A motor's rear ball bearing sits in a cast boss, and this piece keeps its outer ring from being drawn out forwards by a 147 N pull on the shaft. From the ring's front face and the shaft's axis: the ring is 35 mm outside and 28.6 mm inside, the turning inner ring is 21.4 mm across, and the boss, 46.1 mm outside at its end, stops 0.2 mm below the ring's face; the boss has three 2.9 mm through holes at 20.2 mm radius, open to the back, and three blind holes midway between them, 2.5 mm wide and 1.5 mm deep. A spinning plate passes 4.6 mm in front, a winding with a 47.7 mm bore surrounds the space, and 60,000 pieces are needed a year.

A flat ring is all that the pull needs: 147 N shared by three screws is 49 N each.

It measures 46 mm outside, which passes the winding, and 31 mm inside. That laps the outer ring by 2 mm, its rounded edge included, and stays 4.8 mm off the inner ring. Because the boss ends lower, the ring always bears on the bearing and not on the casting.

The screws come from behind, so the threads are in this piece, three M2.5. Sheet 2.28 mm thick gives them five pitches and leaves 2.3 mm to the spinning plate.

Three pegs, 2.4 mm across and 1.2 mm high, enter the blind holes by 1 mm. They centre the ring and line its threads up with the holes, so no jig is needed at assembly. The press half-shears them from the sheet in the strokes that pierce and blank it. Mild steel DC01 suits that; it is zinc-plated.

CAD program (FreeCAD, mm):

```python
"""Retainer. Its front face, toward the spinning plate, is at z = 0, and z rises rearward along the shaft's axis: the bearing's front face is at z = 2.28, and the pegs stand past it."""

import math
import FreeCAD as App
import Part
from FreeCAD import Vector

RETAINER_OD, RETAINER_ID, RETAINER_T = 46, 31, 2.28  # 13 gauge sheet
RETAINER_CIRCLE = 20.2
RETAINER_TURN = 90
RETAINER_PEG_D = 2.4
RETAINER_PEG_H = 1.2


def polar(r, degrees):
    return r * math.cos(math.radians(degrees)), r * math.sin(math.radians(degrees))


def circle_of(r, count, start=0):
    return [polar(r, start + 360 * k / count) for k in range(count)]


RETAINER_SCREWS = circle_of(RETAINER_CIRCLE, 3, RETAINER_TURN)
RETAINER_PEGS = circle_of(RETAINER_CIRCLE, 3, RETAINER_TURN + 60)

retainer = Part.makeCylinder(RETAINER_OD / 2, RETAINER_T)
retainer = retainer.cut(Part.makeCylinder(RETAINER_ID / 2, RETAINER_T))
for x, y in RETAINER_SCREWS:
    retainer = retainer.cut(Part.makeCylinder(2.5 / 2, RETAINER_T, Vector(x, y, 0)))

pegs = [Part.makeCylinder(RETAINER_PEG_D / 2, RETAINER_T + RETAINER_PEG_H, Vector(x, y, 0)) for x, y in RETAINER_PEGS]
retainer = retainer.multiFuse(pegs).removeSplitter()
for x, y in RETAINER_PEGS:
    retainer = retainer.cut(Part.makeCylinder(RETAINER_PEG_D / 2, RETAINER_PEG_H, Vector(x, y, 0)))

result = retainer.removeSplitter()
Part.show(result)
```
